At either end of its turn, a robot's column must tip a hanging stop lever against a polyurethane buffer on the fixed base. This part is the dog under the column that does it.

Datum: the column's flat underside and its axis.

- Fixing points: two M12 threads at radii of 265 and 291 mm, and two 10 mm dowels at radius 278 mm, 15 mm to either side of the line through the threads. The dowels stand out 12 mm.
- The lever is a steel bar 40 mm wide, lying between radii of 274 and 299 mm. It pivots 194 mm below the datum and reaches 190 mm above its pivot.
- It meets its buffer when leaning 23 degrees, and leans 30 degrees with the buffer fully squeezed. It comes from both sides.
- Peak drive torque is 9,800 N·m, about 34 kN at the lever.
- Keep between radii of 250 and 308 mm; a reducer and a hose pass there.
- 1,500 a year.

With 34 kN coming from either side, I want a solid block with matching flanks. It is C45, sawn from 50 mm square bar and 44 mm high, so it overlaps the upright lever by 40 mm.

The flanks decide the shape. With the buffer squeezed the lever leans 30 degrees, so I mill both flanks to 30 degrees. At mid-length they narrow the block from 50 to 29 mm over the last 18 mm.

That alone would not lay the bar flat on them. To lean it that far, the column carries the dog 10 degrees past the lever, and the dog turns with it: on parallel flanks only the outer edge would bite, with a gap of nearly 4 mm at the bar's inner edge. So both flanks are also turned 10 degrees in plan, closing toward the outer end, and the tip is 20 mm wide there and 38 mm at the inner end. That leaves 2 mm of steel between each flank and the outer screw's counterbore; with a tip of 24 mm at mid-length, the counterbore would break through.

The block covers radii from 253 to 303 mm, which takes in the lever's full thickness, or all but its outer 3 to 4 mm once the dog has turned those 10 degrees. The two dowels take the sideways force together with the screws' grip. Their holes are 10.03 mm, so the dog slides on by hand, and 14 mm deep. The M12 heads are sunk 14 mm, out of the lever's way. The dog is blackened.

CAD program (CadQuery, mm):

```python
"""Stop dog, drawn upside down: z = 0 is the column's underside and z points down; the column's axis is at x = 0, y = 0."""

import math
import cadquery as cq

DOWEL_D = 10
DOWEL_HOLE = 14
DOWEL_SLIP = DOWEL_D + 0.03  # E7, in the dog, which slides onto two pressed dowels
DOG_ANGLE = 30
DOG_TURN = 10  # the column carries the dog this far past the lever, so the flanks close by as much in plan toward the outer end
DOG_X = 278
DOG_L = 50
DOG_W = 50
DOG_H = 44
DOG_TIP = 29  # at mid-length

DOG_FLANK = DOG_TIP / 2 * math.cos(math.radians(DOG_TURN))  # from the block's middle to each flank at the tip, square to the flank in plan
DOG_SCREWS, DOG_DOWELS = [(DOG_X - 13, 0), (DOG_X + 13, 0)], [(DOG_X, -15), (DOG_X, 15)]


def clear(m):
    """ISO 273, medium."""
    return {3: 3.4, 4: 4.5, 5: 5.5, 6: 6.6, 8: 9, 10: 11, 12: 13.5, 16: 17.5}[m]


def make_stop_dog():
    lean = math.tan(math.radians(DOG_ANGLE))
    waste = [(DOG_FLANK - lean, DOG_H + 1), (DOG_FLANK + DOG_H * lean, 0), (DOG_FLANK + DOG_H * lean, DOG_H + 1)]
    # what is milled off each flank
    milled = (
        cq.Workplane("YZ")
        .polyline(waste)
        .close()
        .extrude(DOG_L, both=True)
        .rotate((0, 0, 0), (0, 0, 1), -DOG_TURN)
        .translate((DOG_X, 0, 0))
    )
    dog = (
        cq.Workplane("XY")
        .box(DOG_L, DOG_W, DOG_H, centered=(True, True, False))
        .translate((DOG_X, 0, 0))
        .cut(milled)
        .cut(milled.mirror("XZ"))
    )
    return (
        dog.copyWorkplane(cq.Workplane("XY", origin=(0, 0, DOG_H)))
        .pushPoints(DOG_SCREWS)
        .cboreHole(clear(12), 20, 14)
        .copyWorkplane(cq.Workplane("XY"))
        .pushPoints(DOG_DOWELS)
        .circle(DOWEL_SLIP / 2)
        .cutBlind(DOWEL_HOLE)
    )


result = make_stop_dog()
```
